Four links let an ultrasonic probe rise and fall on its carriage without tilting: an upper and a lower one on each side of two plastic blocks.

- The pivots in the two blocks are 75 mm apart. Each has an axle with M5 threads in its ends, which stand 0.2 mm proud of the block.
- The links swing 15 degrees either way from level.
- Upper and lower pivots are 36 mm apart. A 10 mm post passes between the links, 18 mm forward of the rear pivots and midway in height.
- A camera clamp stands 10 mm off the blocks' side.
- When the probe snags, up to 400 N acts along one link.
- The carriage travels across the links, and can push a snagged probe sideways with 100 N, at the steel 59 mm below the lower pivots.
- Seawater, with 24 needed a year.

Two things bound the width: the screw heads from below and the post from above. An M5 countersunk head is 11.2 mm across. At full swing the post's centre comes within 12.7 mm of a link's centre line. A link 14 mm wide keeps 1.4 mm of metal beside each head and passes the post with 0.7 mm to spare.

It is 5 mm thick, so the 3.1 mm head sinks flush and the clamp stays clear. Along the link, strength then takes care of itself: at a screw hole about 34 mm² remain, and 400 N make 12 MPa. The sideways push asks more, since it bends the links flatwise. It acts 95 mm below the upper pivots, so the lower pair takes at most 100 × 95 / 36 = 264 N, or 132 N each. Screwed flat to the ends of 10 mm axles, a link bends most at an axle's edge, 32.5 mm from its middle: 132 N × 32.5 mm on about 53 mm³ make 81 MPa, well under the 205 MPa at which 316 yields.

The link is milled from 316 flat bar, with round ends. Both holes are made in one set-up, since links of unequal length would bind the parallelogram.

CAD program (build123d, mm):

```python
"""Probe link. Z = 0 is its inner face."""

from build123d import *

METRIC = {3: (0.5, 3.4, 5.5, 2.5), 4: (0.7, 4.5, 7, 3), 5: (0.8, 5.5, 8.5, 4), 6: (1, 6.6, 10, 5), 8: (1.25, 9, 13, 6)}
SINK = 2.24  # head of an ISO 10642 screw, in diameters
LINK_L = 75
LINK_W = 14
LINK_T = 5
DOWN = (Align.CENTER, Align.CENTER, Align.MAX)


def bore(d, depth, lead_in=0):
    """A flat-bottomed hole down from each current location."""
    Cylinder(d / 2, depth, align=DOWN, mode=Mode.SUBTRACT)
    if lead_in:
        Cone(d / 2, d / 2 + lead_in, lead_in, align=DOWN, mode=Mode.SUBTRACT)


def countersunk(d, depth):
    bore(METRIC[d][1], depth)
    Cone(d / 2, SINK * d / 2, (SINK - 1) * d / 2, align=DOWN, mode=Mode.SUBTRACT)


with BuildPart() as link:
    with BuildSketch():
        SlotCenterToCenter(LINK_L, LINK_W)
    extrude(amount=LINK_T)
    with Locations((-LINK_L / 2, 0, LINK_T), (LINK_L / 2, 0, LINK_T)):
        countersunk(5, LINK_T)

result = link.part
```
